- Joins a jaw shaft of a sack gripper to the bar that carries its fingers. Two arms share each bar.
- Datum: the shaft's axis, with the key pointing toward the bar.
- Shaft: 25 mm, 8 × 7 mm key, 4 mm deep in the shaft. The key is 25 mm long with round ends, and centred on the arm.
- Bar: 40 mm wide. Its near face lies 95 mm from the axis, square to the key's direction. It has two holes for M8 screws at each arm, 20 mm apart across its width.
- For wider sacks the bar must also fit 20, 40 and 60 mm further out, to one side.
- Load: 85 N m at the shaft; assume one arm takes it all.
- Dusty; settings are changed with a hand key.
- 480 a year.

Four bar positions at a 20 mm step, with screws also 20 mm apart, need only five threads in one row: each position uses the next pair. They run from 10 mm on one side of the axis to 70 mm on the other, and the arm widens into a foot to hold them.

The threads go into the edge of the plate, so it is 20 mm thick, which leaves 6 mm beside each M8. They are 16 mm deep, twice the screw's diameter, because they will be used often.

That thickness also helps the key. If one arm takes all 85 N m, 6.8 kN press on 17 × 3 mm, the key's straight side between its round ends. That is 133 MPa, so plain S235 will do.

The outline is laser-cut, the bore reamed and the keyway broached. An M8 set screw in the 52 mm hub fixes the arm along the shaft. Front and back are alike, so one piece fits all four places.

The model, in CadQuery:

```python
"""Swing arm."""

import cadquery as cq

PITCH = {4: 0.7, 5: 0.8, 6: 1, 8: 1.25, 10: 1.5, 12: 1.75, 14: 2, 16: 2}
KEYS = {25: (8, 7, 4), 40: (12, 8, 5), 35: (10, 8, 5), 22: (6, 6, 3.5), 19: (6, 6, 3.5), 14: (5, 5, 3)}  # DIN 6885: width, height, depth in the shaft
JAW_SHAFT_D = 25
HUB_R = 26
SWING_T = 20
BAR_FROM = 95
BAR_W = 40
BAR_BOLT = 10
BAR_SETTINGS, SWING_FOOT, SWING_THREAD = 4, 20, 16  # each finger bar can be set out by three steps of 20, for sacks 400 to 520 wide
SWING_HOLES = [BAR_BOLT * (2 * k - 1) for k in range(BAR_SETTINGS + 1)]


def tapped(body, points, d, depth):
    """Blind threads at points of the body's workplane, drilled three pitches deeper."""
    body = body.pushPoints(points).hole(d, depth)
    return body.pushPoints(points).hole(round(d - PITCH[d] + 0.01, 1), depth + 3 * PITCH[d])


def keyed_bore(d, length):
    """A bore with its DIN 6885 keyway, toward +x."""
    w = KEYS[d][0]
    keyway = cq.Workplane("XY").box(keyway_top(d), w, length, centered=(False, True, True))
    return cq.Workplane("XY").circle(d / 2).extrude(length / 2, both=True).union(keyway)


def keyway_top(d):
    return d / 2 + KEYS[d][1] - KEYS[d][2] + 0.3


def make_swing_arm():
    top = SWING_HOLES[-1] + 8
    web = (
        cq.Workplane("XY")
        .polyline([(0, -HUB_R), (BAR_FROM, -BAR_W / 2), (BAR_FROM, top), (BAR_FROM - SWING_FOOT, top), (BAR_FROM / 2, HUB_R), (0, HUB_R)])
        .close()
        .extrude(SWING_T / 2, both=True)
    )
    arm = (
        cq.Workplane("XY")
        .circle(HUB_R)
        .extrude(SWING_T / 2, both=True)
        .union(web)
        .cut(keyed_bore(JAW_SHAFT_D, SWING_T))
    )
    arm = arm.copyWorkplane(cq.Workplane("XZ", origin=(0, -HUB_R, 0))).pushPoints([(0, 0)]).hole(8, HUB_R)
    arm = arm.copyWorkplane(cq.Workplane("YZ", origin=(BAR_FROM, 0, 0)))
    return tapped(arm, [(y, 0) for y in SWING_HOLES], 8, SWING_THREAD)


result = make_swing_arm()
```
